Above the rear bearing of a nose-down milling spindle sits its drive gear. A part that turns with the shaft must keep drops from the gear out of the bearing, while spent oil mist can still leave. Build 300 a year.

Heights count from the rear face of the bearing's inner ring, toward the gear:

- Slide over the 50 mm journal.
- Reach from the inner ring (57.2 mm shoulder) at 0 to a 62 mm shim at 12 mm. Pass on the shaft nut's clamping force and 0.12 kN of gear thrust.
- Run at 10,000 rpm inside a fixed cover without touching. The cover's bore is 59.5 mm from 1 to 9.5 mm; from there to 12 mm it opens to 82 mm.
- Cover two spanner holes in the cover's step, on a 68 mm circle.
- Allow for the shaft growing toward the gear as it warms.

A sleeve with a disc at its gear end does both jobs: the sleeve carries the clamping force, and the disc roofs the bearing and throws drops outward. It is turned from 42CrMo4 tube and nitrided. Bore and end faces are then ground, because faces out of parallel would bend the shaft when the nut is tightened.

The sleeve is 59 mm across and the disc 81.5 mm, so each runs 0.25 mm clear of the cover all round. The disc is 2 mm thick and stands 0.5 mm above the cover's step. Shaft growth widens that gap, so the disc can't be drawn onto the step. Together the three gaps make a path with two corners, which mist can pass under pressure and drops can't easily enter.

The rim moves at π × 0.0815 × 10,000 / 60 = 42.7 m/s. For a thin steel ring that means 7,850 × 42.7² = 14 MPa, which is slight for this steel.

CAD program (CadQuery, mm):

```python
"""Flinger."""

import cadquery as cq

EDGE = 0.5
REAR_BEARING_W = 12
BEARING_BORE = 50
SPACER_W = 8
ABUTMENT_D = 59
REAR_PAIR_W = 2 * REAR_BEARING_W + SPACER_W
RING_BORE = BEARING_BORE + 0.03  # of what is clamped with the inner rings
HOUSING_Z = 32
REAR_PAIR_Z = 165
HOUSING_L = 173
REAR_COVER_Z, FLINGER_Z = HOUSING_Z + HOUSING_L, REAR_PAIR_Z + REAR_PAIR_W
REAR_COVER_T = 4
FLINGER_D = 81.5
FLINGER_T = 2
FLINGER_L = REAR_COVER_Z + REAR_COVER_T - FLINGER_Z

flinger = (
    cq.Workplane("XY")
    .circle(ABUTMENT_D / 2)
    .extrude(FLINGER_L - FLINGER_T)
    .faces(">Z")
    .workplane()
    .circle(FLINGER_D / 2)
    .extrude(FLINGER_T)
)
flinger = flinger.edges("%CIRCLE").edges(cq.selectors.RadiusNthSelector(-1)).chamfer(0.3)
flinger = flinger.faces("<Z").edges().chamfer(EDGE)
flinger = flinger.faces(">Z").workplane().hole(RING_BORE)
flinger = flinger.edges("%CIRCLE").edges(cq.selectors.RadiusNthSelector(0)).chamfer(EDGE)

result = flinger
```
